Above each pail in a robot's gripper, a post holds a foam-faced disc down on the lid while claws close under the rim. The post hangs from the underside of a flat aluminium plate, where an M8 countersunk screw reaches 19 mm into it, and 92.2 mm lower it carries the disc, 160 mm across and 4.76 mm thick, on an M8 screw that reaches 20 mm up. Its push is taken as 1 kN at most. Paint and water may splash it, its weight counts against the payload, and 1600 are needed a year.

The load is a light push along the axis, so weight and resistance to splashes matter more than strength. Acetal bar is light, does not rust and needs no coating. The post is round, so it is turned in one piece and tapped M8 at both ends, 24 mm deep, which leaves room beyond both screws.

The shank is 40 mm thick. Less the thread's hole, 1 kN presses it with under 1 MPa. The lower end widens to 60 mm over 14 mm of height, so that the thin disc has a broad seat and does not tip when a lid meets it off centre. The length is the full 92.2 mm between plate and disc, and the outer edges have 1.5 mm chamfers.

The model, in build123d:

```python
"""Lid pad."""

from collections import namedtuple
from math import radians, tan
from build123d import *

STOCK = 4
LEAD_IN = 0.6
PITCH = {3: 0.5, 4: 0.7, 5: 0.8, 6: 1, 8: 1.25, 10: 1.5, 12: 1.75, 16: 2, 18: 1, 20: 1.5, 24: 3}  # M18 and M20 are fine
CLEAR = {3: 3.2, 4: 4.5, 5: 5.5, 6: 6.6, 8: 9, 10: 11, 12: 13.5, 16: 17.5, 20: 24, 24: 28}
UP = (0, 0, 1)
DOWN = (0, 0, -1)
LEFT = (0, 1, 0)
AHEAD = (1, 0, 0)
Seat = namedtuple("Seat", "name plane d depth opening fit points cast", defaults=(0, 0, False, ((0, 0),), False))
Holes = namedtuple("Holes", "name plane points kind d depth")


def facing(way, x=0, y=0, z=0):
    """The plane through a point that looks that way."""
    return Plane((x, y, z), x_dir=LEFT if abs(way[0]) == 1 else AHEAD, z_dir=way)


CENTRE = [(0, 0)]


def shape(points):
    """The sketch inside corners (x, y), or (x, y, radius)."""
    with BuildSketch() as sketch:
        with BuildLine():
            Polyline(*[p[:2] for p in points], close=True)
        make_face()
        for x, y, radius in (p for p in points if len(p) == 3):
            fillet(sketch.vertices().sort_by_distance((x, y, 0))[0], radius)
    return sketch.sketch


def turned(profile, plane=Plane.XY):
    """A profile of (radius, height) corners, revolved about the plane's normal."""
    section = Plane.XZ * shape(profile)
    with BuildPart() as part:
        revolve(section, Axis.Z)
    return plane.location * part.part


def ring(bore, d, z0, z1, plane=Plane.XY):
    return turned([(bore / 2, z0), (d / 2, z0), (d / 2, z1), (bore / 2, z1)], plane)


def stepped(start, steps, bore=0, edge=LEAD_IN):
    """The profile of a shaft from start through steps (diameter, end), with a chamfer on each outer corner."""
    profile, z = [(bore / 2, start + edge), (bore / 2 + edge, start)] if bore else [(0, start)], start
    sizes = [0, *(d for d, _ in steps), 0]
    for k, (d, end) in enumerate(steps):
        profile += [(d / 2 - edge, z), (d / 2, z + edge)] if d > sizes[k] + 4 * edge else [(d / 2, z)]
        profile += [(d / 2, end - edge), (d / 2 - edge, end)] if d > sizes[k + 2] + 4 * edge else [(d / 2, end)]
        z = end
    return profile + ([(bore / 2 + edge, z), (bore / 2, z - edge)] if bore else [(0, z)])


def drilled(holes):
    """Diameter and depth of the drill for a pattern of holes."""
    if holes.kind == "tap":
        return round(holes.d - PITCH[holes.d] + 0.01, 1), holes.depth + 2 * PITCH[holes.d]
    if holes.kind == "ream":
        return holes.d - (0.3 if holes.d <= 13 else 0.5), holes.depth + 2
    return CLEAR[holes.d] if holes.kind == "sink" else holes.d, holes.depth


def sunk(m):
    """Diameter of the countersink for an ISO 10642 screw."""
    return 2.24 * m


def cutter(cut):
    """What one seat or one hole takes away, under z = 0."""
    r = cut.d / 2
    if isinstance(cut, Seat):
        wall = [(r, -LEAD_IN), (r + LEAD_IN, 0)] if cut.fit else [(r, STOCK + 2)]
        return turned([(0, -cut.depth), (r, -cut.depth), *wall, (0, wall[-1][1])])
    d, depth = drilled(cut)
    wall = {"drill": [(r, 1)], "sink": [(d / 2, (d - sunk(cut.d)) / 2), (sunk(cut.d) / 2 + 1, 1)]}.get(cut.kind, [(d / 2, -cut.depth), (r, -cut.depth), (r, 1)])
    return turned([(0, -depth - d / 2 / tan(radians(59)) * (cut.kind != "ream")), (d / 2, -depth), *wall, (0, 1)])


def spots(cut, lift=0):
    """The place of each hole of a pattern, with z out of the hole."""
    return [cut.plane.location * Pos(x, y, lift) for x, y in cut.points]


def machine(cuts):
    """Cuts seats and holes in the part that is being built."""
    faces, holes = [cut for cut in cuts if not cut.depth], [cut for cut in cuts if isinstance(cut, Holes)]
    for batch in filter(None, (faces, [cut for cut in cuts if isinstance(cut, Seat) and cut.depth], holes)):
        add([place * tool for cut, tool in zip(batch, map(cutter, batch)) for place in spots(cut)], mode=Mode.SUBTRACT)


def end_tap(z, m=12, depth=26):
    return Holes("End thread", facing(UP, z=z), CENTRE, "tap", m, depth)


BEAM_Z = -188
PAIL_TOP = -306
CLAW_T = 4.76
CUSHION_T = 25
CUSHION_Z = PAIL_TOP - 4
PAD_Z = CUSHION_Z + CUSHION_T + CLAW_T
PAD_SECTION = stepped(0, [(60, 14), (40, BEAM_Z - PAD_Z)], edge=1.5)
PAD_TAPS = [end_tap(BEAM_Z - PAD_Z, 8, 24), Holes("Plate screw", facing(DOWN), CENTRE, "tap", 8, 24)]
profile = PAD_SECTION
cuts = PAD_TAPS
grooves = ()

section = Plane.XZ * shape(profile)
with BuildPart() as part:
    revolve(section, Axis.Z)
    for floor, rim, start, end in grooves:
        add(ring(floor, rim + 1, start, end), mode=Mode.SUBTRACT)
    machine(cuts)

result = part.part
```
